A finger-turned latch holds a drone's arm raised while it stands on the ground. 1,200 are needed a year. The datum is the latch's turning axis on the hub's top plate.

- It turns on a fixed 6 mm post. The post's 9 mm flange sits 4 mm above the plate, over an O-ring of 6 x 1.5 mm.
- The arm carries a round lug, 6 mm wide and 4.5 mm high, 14 mm outward from the axis.
- Locked, the latch holds the lug from moving outward. After 50 degrees it must let the lug go.
- Screw heads, 5.5 mm wide and 3 mm high, stand 13.5 mm to each side.
- A 4 mm ball on a spring 4 mm wide, 8.4 mm long when fitted, clicks into the plate 10.5 mm inward of the axis.
- The lug pulls with 37 N at rest and up to 185 N in a hard landing.
- It must be easy to see whether it is locked.

At 1,200 a year a simple mould pays, so I shape everything to leave a two-part tool in a straight pull. The material is glass-filled nylon, coloured red so that its angle shows against the dark plate.

The latch is a bar 37 mm long, 11.9 mm wide and 13 mm high, with 3 degrees of draft. That width makes its side meet the screw heads at 50 degrees, which gives the open stop for nothing.

An arc groove in the underside, 5 mm high, swings over the lug. Its mouth is flared, and its closed end stops on the lug when locked. The lip outside the groove is 4.9 mm thick. The post bears on a 2.8 mm floor: 185 / (6 x 2.8) = 11 MPa.

A 10 mm well above that floor takes the flange and O-ring, and the bar swells to a 15 mm round there to keep a wall about it. The tail has a blind bore 11 mm deep for spring and ball, open below. A pocket in the nose keeps the walls even.

The part in CadQuery (millimetres):

```python
"""Latch."""

from math import cos, radians, sin, sqrt
import cadquery as cq

CAP_HEAD_D = 5.5
BRACKET_SCREW_Y = 13.5
LUG_D = 6
LUG_REACH = 14
LATCH_TURN = 50  # until it meets the heads of the plate screws
LATCH_W = 2 * (BRACKET_SCREW_Y * cos(radians(LATCH_TURN)) - CAP_HEAD_D / 2)
LATCH_TAIL, LATCH_NOSE, LATCH_H, LATCH_HUB_D, LATCH_DRAFT = 15, 22, 13, 15, 3
LATCH_WALL, LATCH_FLOOR, LATCH_WELL_D, LATCH_GROOVE_H, LATCH_PLAY = 2.2, 2.8, 10, 5, 0.25
POST_D = 6
DETENT_R = 10.5
DETENT_BORE, DETENT_DEPTH = 4.1, 11


def turned(x, y, angle):
    a = radians(angle)
    return x * cos(a) - y * sin(a), x * sin(a) + y * cos(a)


def latch_body():
    plan = (
        cq.Sketch()
        .push([((LATCH_NOSE - LATCH_TAIL) / 2, 0)])
        .rect(LATCH_NOSE + LATCH_TAIL, LATCH_W)
        .reset()
        .vertices()
        .fillet(3)
        .reset()
        .circle(LATCH_HUB_D / 2)
        .clean()
    )
    return cq.Workplane("XY").placeSketch(plan).extrude(LATCH_H, taper=LATCH_DRAFT)


def latch_groove():
    """The arc in the latch's underside that swings over the arm's lug; its mouth is flared."""
    inner, lip, stop, flare = LATCH_WELL_D / 2 + LATCH_WALL, LUG_REACH + LUG_D / 2 + 0.1, LUG_D / 2 + 0.05, 0.5
    knee, end = turned(lip, 0, -10), (sqrt(lip**2 - stop**2), stop)
    return (
        cq.Workplane("XY")
        .moveTo(*end)
        .lineTo(inner, end[1])
        .lineTo(inner, -LATCH_W)
        .lineTo(knee[0] + flare, -LATCH_W)
        .lineTo(*knee)
        .threePointArc((lip, 0), end)
        .close()
        .extrude(LATCH_GROOVE_H, taper=0.6)
    )


def detent_bore():
    return cq.Workplane(
        obj=cq.Solid.makeCone(DETENT_BORE / 2 + 0.1, DETENT_BORE / 2, DETENT_DEPTH, pnt=cq.Vector(-DETENT_R, 0, 0))
    )


web = LATCH_WELL_D / 2 + LATCH_WALL
pocket_l = LATCH_NOSE - web - LATCH_WALL - 0.5
pocket_w = LATCH_W - 2 * LATCH_WALL - 1

# the well for the post's flange and its O-ring
well = cq.Workplane("XY", origin=(0, 0, LATCH_FLOOR)).circle(LATCH_WELL_D / 2).extrude(LATCH_H, taper=-1)
pocket = (
    cq.Workplane("XY", origin=(web + pocket_l / 2, 0, LATCH_GROOVE_H + LATCH_WALL))
    .placeSketch(cq.Sketch().rect(pocket_l, pocket_w).vertices().fillet(1.5))
    .extrude(LATCH_H, taper=-1)
)

result = (
    latch_body()
    .cut(latch_groove())
    .cut(detent_bore())
    .cut(well)
    .cut(pocket)
    .copyWorkplane(cq.Workplane("XY"))
    .circle((POST_D + LATCH_PLAY) / 2)
    .cutThruAll()
)
```
